This bracket closes the back of a servo motor, carries the rear bearing and holds the encoder. Datum: motor mounting face, z rearward; angles run anticlockwise from the right, seen from the rear.

- Frame: face at z = 174.5, bore 158, 6.5 deep, sealed by a 2 mm O-ring; M10 bolts on radius 92 at 30, 120, 210 and 300 degrees; 4 mm dowel at radius 89, 63.5 degrees, standing 2 proud.
- Bearing liner: steel, z = 158 to 176.4; 66.05 outside as far as z = 169 and 65.9 behind; knurled, so that it holds when hot. A spring washer needs a floor at 176.4. Radial load 710 N at peak.
- A 19 mm coupling turns on the axis from z = 174.3 to 183.9.
- Winding: its sleeved links reach about z = 166, at radii of 56 to 66.
- Encoder: pilot 57.95, 5 long, seated at z = 197; M3 screws at radius 32.3, at 35, 145 and 270 degrees.
- Encoder cover: mouth 76, seated at z = 180.8; M4 screws at radius 54 on the diagonals; 1 mm flat gasket, to be squeezed to 0.8, reaching 66.2 above the axis.

It must seal to IP67 at 100 C, inside a 180 square. 6,000 a year.

A ribbed web with a hub on one side and a tube on the other suits die casting in A380 at 6,000 a year. Only the fitting faces, their edges and the holes are cut.

The bearing seat, 66, and the spigot, 157.98, are turned from the frame side, so the bearing stays true to the frame. A groove in the spigot leaves the 2 mm cord 1.6 of depth. Eight ribs, 3.8 wide at the root, tie the hub to the outer ring. The axial hole is 20, which leaves the coupling 0.5 all round.

Behind the web a tube of about 3.5 wall rises to z = 197 and is bored 58 for the encoder. Its uneven screw bosses let the encoder fit one way only. Round the tube, a bed 0.8 deep is sunk for the cover's gasket; the metal beside it stops the cover and sets the squeeze. Pads at the M10 bolts rise to z = 182 and blend down to the back.

The model, in build123d:

```python
"""Rear bracket."""

import math
from build123d import *

STOCK = 0.6  # machining stock on die castings
DRAFT_IN = 2.5
DRAFT_SHORT = 6
GASKET_GAP = 0.8
GROOVE_W = 2.7
GROOVE_DEEP = 1.6
SPIGOT_L, SPIGOT_PLAY, SPIGOT_LAND = 6.5, 0.02, 2  # the spigots centre the rotor in the stator
LEAD_IN = 0.5
EDGE_BREAK = 0.3  # on the castings' cut edges that a hand meets
FLANGE = 180
DIAGONALS = (45, 135, 225, 315)
FRAME_REAR = 174.5
FRAME_HALF, ARM_HALF, BEVEL = 89, 55.5, 12  # a cross with bevelled inner corners
REAR_SPIGOT_D = 158
BOLT_R = 92
BOLT_ANGLES = (30, 120, 210, 300)
BOLT_HOLE = 11
DOWEL_R = 89
DOWEL_ANGLE = 63.5
DOWEL_D = 4
DOWEL_PLAY = 0.2
REAR_DOWEL_IN = 2.6
REAR_BEARING, REAR_BEARING_Z = (30, 62, 16), 158  # 6206, floating
SLEEVE_WALL = 2
REAR_SEAT_D = REAR_BEARING[1] + 2 * SLEEVE_WALL
REAR_WAVE = dict(outside=61.4, bore=53, t=0.7, high=2.4)
REAR_FLOOR_Z = REAR_BEARING_Z + REAR_BEARING[2] + REAR_WAVE["high"]
RIM_END, PAD_END, PAD_W, PAD_RAMP = 179, 182, 19.2, 4
COVER_SEAT_D, COVER_SEAT_Z, COVER_PILOT_D, COVER_PILOT_Z = 144, 180, 75.7, 183
MOUNT_Z, MOUNT_BORE, MOUNT_PILOT_L, MOUNT_R, MOUNT_ANGLES = 197, 58, 5.5, 32.3, (35, 145, 270)  # encoder mount; its screws stand unevenly, so that it fits one way only
SHAFT_HOLE = 20
BED_W = 12
BED_HALF = 23.5
BED_TOP = 67.5
COVER_SCREW_R, COVER_TAPPED, COVER_DRILLED = 54, 9.2, 10.5
MOUNT_TAPPED, MOUNT_DRILLED = 8.2, 9.5
COVER_Z = COVER_SEAT_Z + GASKET_GAP


def polar(r, angle):
    return r * math.cos(math.radians(angle)), r * math.sin(math.radians(angle))


def circle_of(r, angles):
    return [polar(r, a) for a in angles]


def lean(depth, angle):
    return depth * math.tan(math.radians(angle))


def level(z):
    return Plane.XY.offset(z)


def figure(points, plane=Plane.XY):
    """A closed outline through (u, v) or (u, v, corner radius)."""
    with BuildSketch(plane) as sketch:
        with BuildLine():
            Polyline(*[p[:2] for p in points], close=True)
        make_face()
        for p in points:
            if len(p) == 3:
                fillet(sketch.vertices().sort_by_distance((p[0], p[1], 0))[0], p[2])
    return sketch.sketch


def section(points):
    """Half section (radius, z) of a round piece."""
    return figure(points, Plane.XZ)


def bores(places, d, z0, z1, d1=None):
    """Round holes or posts along Z; tapered if d1, the diameter at z1, is given."""
    with BuildPart() as pin:
        revolve(section([(0, z0), (d / 2, z0), ((d1 or d) / 2, z1), (0, z1)]), Axis.Z)
    return [Pos(*p) * pin.part for p in places]


def blind(places, d, face, way, depth, thread=0, tapped=0):
    """Drilled blind holes from the face at that z, running the way +1 or -1, with their thread at the major diameter."""
    mouth = [(thread / 2, -1), (thread / 2, tapped), (d / 2, tapped)] if thread else [(d / 2, -1)]
    points = [(0, -1), *mouth, (d / 2, depth), (0, depth + lean(d / 2, 20))]
    with BuildPart() as hole:
        revolve(section([(r, face + way * z) for r, z in points]), Axis.Z)
    return [Pos(*p) * hole.part for p in places]


def face_on(part, plane):
    """The face of a part that reaches furthest in that plane."""
    return max(part.faces().filter_by(plane).filter_by(lambda f: plane.contains(f.center())), key=lambda f: f.outer_wire().length)


def cross_outline(grow=0.0, z=0.0):
    """The frame's outline without ribs and fins; the brackets follow it."""
    half, arm = FRAME_HALF + grow, ARM_HALF + grow
    quarter = [(half, arm, 1.5 + grow), (arm + BEVEL, arm, 3), (arm, arm + BEVEL, 3), (arm, half, 1.5 + grow)]
    return figure([(c * x - s * y, s * x + c * y, r) for c, s in ((1, 0), (0, 1), (-1, 0), (0, -1)) for x, y, r in quarter], level(z))


def spigot(bore, face, way):
    """Turned outline of a bracket's spigot, from its tip to the face at that z, with the O-ring's groove."""
    r, tip = (bore - SPIGOT_PLAY) / 2, face + way * SPIGOT_L
    near, far, floor = face + way * SPIGOT_LAND, face + way * (SPIGOT_LAND + GROOVE_W), bore / 2 - GROOVE_DEEP
    return [(r - LEAD_IN, tip), (r, tip - way * LEAD_IN), (r, far), (floor, far), (floor, near), (r, near), (r, face)]


BOLTS, DOWEL = circle_of(BOLT_R, BOLT_ANGLES), [polar(DOWEL_R, DOWEL_ANGLE)]
COVER_SCREWS, MOUNT_SCREWS = circle_of(COVER_SCREW_R, DIAGONALS), circle_of(MOUNT_R, MOUNT_ANGLES)
REAR_WEB_Z, REAR_RING_R, REAR_HUB_R, MOUNT_WALL = 175.5, 74, 37.5, 3.5


def pad_ramp():
    """The blend from the first bolt's pad down to the bracket's back, on its two inner sides."""
    with BuildPart() as ramp:
        for z, more in ((RIM_END - 0.1, PAD_RAMP), (PAD_END - 0.6, 0)):
            with BuildSketch(level(z)):
                with Locations((BOLTS[0][0] - (more + 1) / 2, BOLTS[0][1] - (more + 1) / 2)):
                    RectangleRounded(PAD_W - 2 + more, PAD_W - 2 + more, 2.5 + more / 2)
        loft(ruled=True)
    return ramp.part


def rear_casting():
    face, ring, hub = FRAME_REAR - STOCK, FRAME_REAR - SPIGOT_L - STOCK, REAR_BEARING_Z - STOCK
    seat, outer, pad, top = REAR_SEAT_D / 2 - STOCK + 0.2, REAR_SPIGOT_D / 2 + STOCK - 0.2, COVER_Z + STOCK, MOUNT_Z + STOCK
    mount, pilot, ramp = MOUNT_BORE / 2, COVER_PILOT_D / 2 + STOCK, pad_ramp()
    with BuildPart() as bracket:
        extrude(cross_outline(0.5, face), RIM_END - face, dir=(0, 0, 1), taper=DRAFT_IN)
        fillet(bracket.faces().sort_by(Axis.Z)[-1].edges(), 1)
        with BuildSketch(level(RIM_END - 1.5)):
            with Locations(*BOLTS):
                RectangleRounded(PAD_W, PAD_W, 2.5)
        extrude(amount=PAD_END - RIM_END + 1.5, taper=DRAFT_IN + 1)
        fillet(bracket.edges().group_by(Axis.Z)[-1], 0.8)
        with PolarLocations(0, len(BOLTS)):
            add(ramp)
        revolve(section([(0, ring), (outer, ring), (outer + 0.3, face), (outer + 0.3, RIM_END - 1), (COVER_SEAT_D / 2 + 0.3, RIM_END - 1), (COVER_SEAT_D / 2, pad), (pilot, pad), (pilot - 0.3, COVER_PILOT_Z),
                         (mount + MOUNT_WALL + 0.4, COVER_PILOT_Z, 0.8), (mount + MOUNT_WALL, top), (mount - 0.3, top), (mount - 1, COVER_SEAT_Z, 1), (0, COVER_SEAT_Z)]), Axis.Z)
        revolve(section([(0, ring), (REAR_RING_R, ring), (REAR_RING_R - 0.5, REAR_WEB_Z, 1.5), (0, REAR_WEB_Z)]), Axis.Z, mode=Mode.SUBTRACT)
        revolve(section([(0, hub), (REAR_HUB_R, hub), (REAR_HUB_R + 0.7, REAR_WEB_Z, 1.5), (REAR_HUB_R + 4, REAR_WEB_Z), (REAR_HUB_R + 4, REAR_WEB_Z + 1), (0, REAR_WEB_Z + 1)]), Axis.Z)
        with BuildSketch(level(REAR_WEB_Z + 1)):
            with PolarLocations((REAR_HUB_R + REAR_RING_R) / 2, 8):
                Rectangle(REAR_RING_R - REAR_HUB_R + 3, 4)
        extrude(amount=-6.5, taper=DRAFT_SHORT)
        add(bores(COVER_SCREWS, 9, REAR_WEB_Z + 1, FRAME_REAR - SPIGOT_L, 8) + bores(circle_of(MOUNT_R + 0.2, MOUNT_ANGLES), 7.6, COVER_PILOT_Z - 1, top, 6.6))
        revolve(section([(0, hub), (seat, hub), (seat - 0.8, REAR_FLOOR_Z - STOCK), (SHAFT_HOLE / 2 - 0.8, REAR_FLOOR_Z - STOCK), (SHAFT_HOLE / 2 - 0.3, COVER_SEAT_Z), (0, COVER_SEAT_Z)]), Axis.Z, mode=Mode.SUBTRACT)
        add(bores(BOLTS, BOLT_HOLE - 0.6, PAD_END, FRAME_REAR + 1, BOLT_HOLE - 1.6), mode=Mode.SUBTRACT)
    return bracket.part


REAR_SEAT = [(REAR_SEAT_D / 2 + LEAD_IN, REAR_BEARING_Z), (REAR_SEAT_D / 2, REAR_BEARING_Z + LEAD_IN), (REAR_SEAT_D / 2, REAR_FLOOR_Z), (SHAFT_HOLE / 2, REAR_FLOOR_Z), (SHAFT_HOLE / 2, COVER_SEAT_Z + 1)]
MOUNT_SEAT = [(MOUNT_BORE / 2 + LEAD_IN, MOUNT_Z), (MOUNT_BORE / 2, MOUNT_Z - LEAD_IN), (MOUNT_BORE / 2, MOUNT_Z - MOUNT_PILOT_L), (MOUNT_BORE / 2 - 2, MOUNT_Z - MOUNT_PILOT_L)]
COVER_SEAT = [(COVER_PILOT_D / 2 - LEAD_IN, COVER_PILOT_Z), (COVER_PILOT_D / 2, COVER_PILOT_Z - LEAD_IN), (COVER_PILOT_D / 2, COVER_Z), (COVER_SEAT_D / 2 + 1, COVER_Z)]

with BuildPart() as bracket:
    add(rear_casting())
    revolve(section([(0, 150), (0, COVER_SEAT_Z + 1), *REAR_SEAT[::-1], (50, REAR_BEARING_Z), (50, FRAME_REAR - SPIGOT_L - 1), (70, FRAME_REAR - SPIGOT_L - 1), (70, FRAME_REAR - SPIGOT_L),
                     *spigot(REAR_SPIGOT_D, FRAME_REAR, -1), (FLANGE, FRAME_REAR), (FLANGE, 150)]), Axis.Z, mode=Mode.SUBTRACT)
    revolve(section([*MOUNT_SEAT[::-1], (COVER_SEAT[0][0], MOUNT_Z), *COVER_SEAT, (COVER_SEAT[-1][0], 200), (MOUNT_SEAT[-1][0], 200)]), Axis.Z, mode=Mode.SUBTRACT)
    with BuildSketch(level(COVER_SEAT_Z)):
        Circle(COVER_PILOT_D / 2 + BED_W)
        with Locations((0, BED_TOP)):
            RectangleRounded(2 * BED_HALF, BED_TOP / 2, BED_W / 2, align=(Align.CENTER, Align.MAX))
        Circle(COVER_PILOT_D / 2, mode=Mode.SUBTRACT)
    extrude(amount=GASKET_GAP, mode=Mode.SUBTRACT)
    add(bores(BOLTS, BOLT_HOLE, FRAME_REAR - 1, PAD_END + 1) + blind(DOWEL, DOWEL_D + DOWEL_PLAY, FRAME_REAR, 1, REAR_DOWEL_IN), mode=Mode.SUBTRACT)
    add(blind(COVER_SCREWS, 3.3, COVER_Z, -1, COVER_DRILLED, 4, COVER_TAPPED) + blind(MOUNT_SCREWS, 2.5, MOUNT_Z, -1, MOUNT_DRILLED, 3, MOUNT_TAPPED), mode=Mode.SUBTRACT)
    for z in (FRAME_REAR, COVER_Z):
        chamfer(face_on(bracket.part, level(z)).outer_wire().edges(), EDGE_BREAK)

result = bracket.part
```
